- Carries two electronics boxes under the roof of a sailing drone, on top of its bridge beams.
- Datum: the mid beam's centreline, in the boat's middle, at the level of the beam tops.
- Beams: the mid beam and one 440 mm aft, each 60 mm wide, with two 3.3 mm pilot holes in its top for 4.2 mm tapping screws, on its centreline and 220 mm each side. Two rails, 40 mm wide and 71 mm each side, run forward from the mid beam at the same level.
- Boxes: 3 kg each, centred 210 mm aft and 15 mm forward. Each has four feet for M5 screws, at ±86 mm lengthwise and ±212 mm across, reached only from above.
- Keep clear: the wing's drive, from 144 mm forward; an upright tube of 30 mm, 330 mm to starboard; the roof's aft end sheet, which crosses 368 mm aft with its lower edge 14 mm above the beam tops.
- Slamming: 3 g.
- Salt spray. 20 a year.

One box hangs between the beams, across a clear span of 380 mm. Flat 2 mm sheet would sag about 4.6 mm there when 3 kg slams at 3 g. Folding up two long edges, 13 mm high, makes the section about eight times stiffer, and the sag drops to 0.6 mm. The folds pass 1 mm under the roof's end sheet, so they can't be higher. That beats thicker sheet, which would add weight everywhere.

The tray is 585 mm long and 482 mm wide. It runs from the aft beam to 125 mm ahead of the mid beam, where it rests on the two rails and stops 19 mm short of the drive. The ends stay open, so water runs off.

Nobody can hold a nut under the tray once it is in place. So eight 6.4 mm holes take pressed-in M5 nuts, and the boxes screw down from above. Four 4.5 mm holes over the beams, 220 mm each side, take the tapping screws.

5052-H32 bends well and stands salt air bare. Laser and press brake need no tooling for 20 a year.

The model, in build123d:

```python
"""Equipment deck. x runs forward from a point 230 mm ahead of the mid beam's centreline, y to port, and z up from the beam tops."""

from build123d import *

AFT_HATCH = -598
MID_HATCH = 138
BEAM_OFFSET = 72
FRONT_BEAM, AFT_BEAM = MID_HATCH + BEAM_OFFSET, AFT_HATCH - BEAM_OFFSET
MID_BEAM = (FRONT_BEAM + AFT_BEAM) / 2
DECK_AFT, DECK_FRONT, DECK_HALF, DECK_T, DECK_LIP, DECK_SCREW_Y = -690, -105, 240, 2, 13, 220
POWER_X = -440
CONTROL_X = -215
BOX_FEET, BOX_POSTS, BOX_BOSSES = ([(i * x, j * y) for i in (-1, 1) for j in (-1, 1)] for x, y in ((86, 212), (89, 189), (75, 168)))
CLEAR = {3: 3.4, 4: 4.5, 5: 5.5, 6: 6.6, 8: 9, 10: 11}
CLINCH = {4: (5.4, 7.9, 2), 5: (6.4, 8.7, 2)}  # shank, body, height
DOWN = (Align.CENTER, Align.CENTER, Align.MAX)
SIDES = (-1, 1)


def drill(face, spots, d, depth):
    """Holes that go down from a face, which is a height or a place."""
    with Locations(face if isinstance(face, Location) else (0, 0, face)), Locations(*spots):
        Cylinder(d / 2, depth, align=DOWN, mode=Mode.SUBTRACT)


def folded(points, t, plane):
    """The section of a strip of thickness t, bent to an inner radius of t along its middle line."""
    with BuildSketch(plane) as section:
        with BuildLine():
            FilletPolyline(points, radius=1.5 * t)
        trace(line_width=t)
    return section.sketch


DECK_SECTION = [(-DECK_HALF, DECK_LIP), (-DECK_HALF, DECK_T / 2), (DECK_HALF, DECK_T / 2), (DECK_HALF, DECK_LIP)]
DECK_SCREWS = [(x, s * DECK_SCREW_Y) for x in (AFT_BEAM, MID_BEAM) for s in SIDES]
DECK_NUTS = [(x0 + x, y) for x0 in (POWER_X, CONTROL_X) for x, y in BOX_FEET]

with BuildPart() as piece:
    extrude(folded(DECK_SECTION, DECK_T, Plane.YZ.offset(DECK_AFT)), DECK_FRONT - DECK_AFT, dir=(1, 0, 0))
    drill(DECK_T, DECK_SCREWS, CLEAR[4], DECK_T)
    drill(DECK_T, DECK_NUTS, CLINCH[5][0], DECK_T)

result = piece.part
```
